Inside a guide roller, two angular contact bearings sit back to back, and their preload depends on this ring between them.

The roller's inner shoulder keeps the outer rings exactly 8 mm apart; its bore there is 25 mm. The inner rings are 10 mm in bore and 18 mm outside, on an axle journal of 9.99 mm. An end screw draws them together with up to 6 kN. To give about 450 N of preload, they must come 0.015 mm closer than the outer rings.

The ring turns with neither roller nor load; it only stands under pressure. The bearings are sealed but the roller runs in dust. Shoulders and bearings vary by a few microns from roller to roller. Make 400 a year.

Length is everything here: 7.985 mm under the screw's force, which is the 8 mm shoulder less 0.015 mm. But 6 kN squeezes the ring by 0.003 mm. If it measured 7.985 mm unloaded, the inner rings would come 0.018 mm closer, for about 600 N of preload. So its length is 7.988 mm, measured unloaded. Turning alone won't hold that, so the ring is turned and drilled from bar and then ground to length. As shoulders and bearings vary, each ring is ground to suit its own roller and stays with it.

The bore is 10.1 mm, so it slips over the journal without guiding on it. The outside is 14 mm. That stays inside the inner rings' 18 mm and leaves 5.5 mm all round to the turning roller.

The inner rings' bores have corners of at least 0.6 mm, so the end faces bear only from 11.2 mm across to their outer 0.1 mm chamfer, on 51 mm². The screw's 6 kN makes 118 MPa there, well within stainless steel 303, which also machines freely and doesn't rust inside the roller.

The part in CadQuery (millimetres):

```python
"""X roller spacer."""

import cadquery as cq

w = 26
bearing = (10, 30, 9, 18)  # bore, outside, width, inner ring
spacer = 14
preload = 0.015
SQUEEZE = 0.003  # the end screw's 6 kN shortens the ring by this much
edge = 0.1

inner = bearing[0] + 0.1
length = w - 2 * bearing[2] - preload + SQUEEZE

ring = (
    cq.Workplane("XY")
    .circle(spacer / 2)
    .circle(inner / 2)
    .extrude(length)
    .edges("%CIRCLE")
    .chamfer(edge)
)

result = ring
```
